A reception robot's chest screen, leaning back 22°, needs a housing that holds the display and carries it on a steel bracket, while visitors press 150 N straight down on its top edge, 5 mm behind the front. From the middle of the front face, the bracket lies 38 mm behind with a VESA 75 pattern for M4, centred 4 mm higher; a front frame holding a display panel of 210 x 164 x 5 mm is fixed by 2.2 mm countersunk screws from the sides, at ±76 mm up and down and 5.6 mm behind. The way to the bracket leads through a body opening 100 mm wide and 98 mm high, a cable must reach the display from behind, and 1,000 a year are needed for indoor use.

People lean on this piece, so I take PC-ABS for its toughness, injection moulded with 2.5 mm walls. A shallow tray, 236 x 186 mm, holds the display. Behind it the walls slope in, and a block 93 mm square, narrowing to 91, passes the body opening and reaches the bracket.

The lean suits the load. The vertical line through the top edge passes within 3 mm of the VESA pattern's centre, so the four screws work mainly in shear, with 150 N × cos 22° / 4 = 35 N each. They go in from the front, before the display, through 4.5 mm holes in the block's floor. A 28 mm hole between them lets the cable through with its plug.

The front frame drops into a rebate 2.5 mm deep and leaves a rim of 1.2 mm round it. The countersunk holes in the sides are drilled in a jig after moulding, which spares the mould side slides.

The part in build123d (millimetres):

```python
"""Screen back."""

from functools import cache
from build123d import *

CLEAR_M4 = 4.5
SCREEN_W = 236
SCREEN_H = 186
SCREEN_WALL = 2.5
SCREEN_RIM = 1.2
SCREEN_DEEP, VESA, VESA_UP = 38, 75, 4  # VESA 75
BEZEL_SCREW_Y = 76
BEZEL_SCREW_Z = -5.6
BEZEL_SINK = 4.2
X = Vector(1, 0, 0)


def pair(x, *rest):
    return [(-x, *rest), (x, *rest)]


VESA_HOLES = [(x, VESA_UP + y) for x in (-VESA / 2, VESA / 2) for y in (-VESA / 2, VESA / 2)]


def screen_body(inset):
    """The screen's back, or its room: side wall, bevel and the block that reaches the bracket."""
    with BuildPart() as back:
        for z, less in ((inset / 10, 0), (-11 + 0.8 * inset, 0.4), (-16 + inset, 30)):
            with BuildSketch(Plane.XY.offset(z)):
                RectangleRounded(SCREEN_W - 2 * (inset + less), SCREEN_H - 2 * (inset + less), 5 - inset)
        loft(ruled=True)
        for z, side in ((-15 + inset, VESA + 18), (-SCREEN_DEEP + inset, VESA + 16)):
            with BuildSketch(Plane.XY.offset(z)):
                with Locations((0, VESA_UP)):
                    RectangleRounded(side - 2 * inset, side - 2 * inset, 6 - inset)
        loft(ruled=True)
    return back.part


BEZEL_SCREWS = [Plane((hand * (SCREEN_W / 2 - 0.2), y, BEZEL_SCREW_Z), z_dir=X * hand) for hand in (-1, 1) for y, in pair(BEZEL_SCREW_Y)]


@cache
def make_screen_back(drilled=True):
    with BuildPart() as back:
        add(screen_body(0))
        add(screen_body(SCREEN_WALL), mode=Mode.SUBTRACT)
        if drilled:
            with Locations(*BEZEL_SCREWS):
                CounterSinkHole(1.2, BEZEL_SINK / 2, 2 * SCREEN_WALL, 90)
        with BuildSketch():
            RectangleRounded(SCREEN_W - 2 * SCREEN_RIM, SCREEN_H - 2 * SCREEN_RIM, 5 - SCREEN_RIM)
        extrude(amount=-SCREEN_WALL, mode=Mode.SUBTRACT)  # the bezel lies in this rebate
        with BuildSketch(Plane.XY.offset(-SCREEN_DEEP)):
            with Locations(*VESA_HOLES):
                Circle(CLEAR_M4 / 2)
            with Locations((0, VESA_UP)):
                Circle(14)
        extrude(amount=SCREEN_WALL, mode=Mode.SUBTRACT)
    return back.part


result = make_screen_back()
```
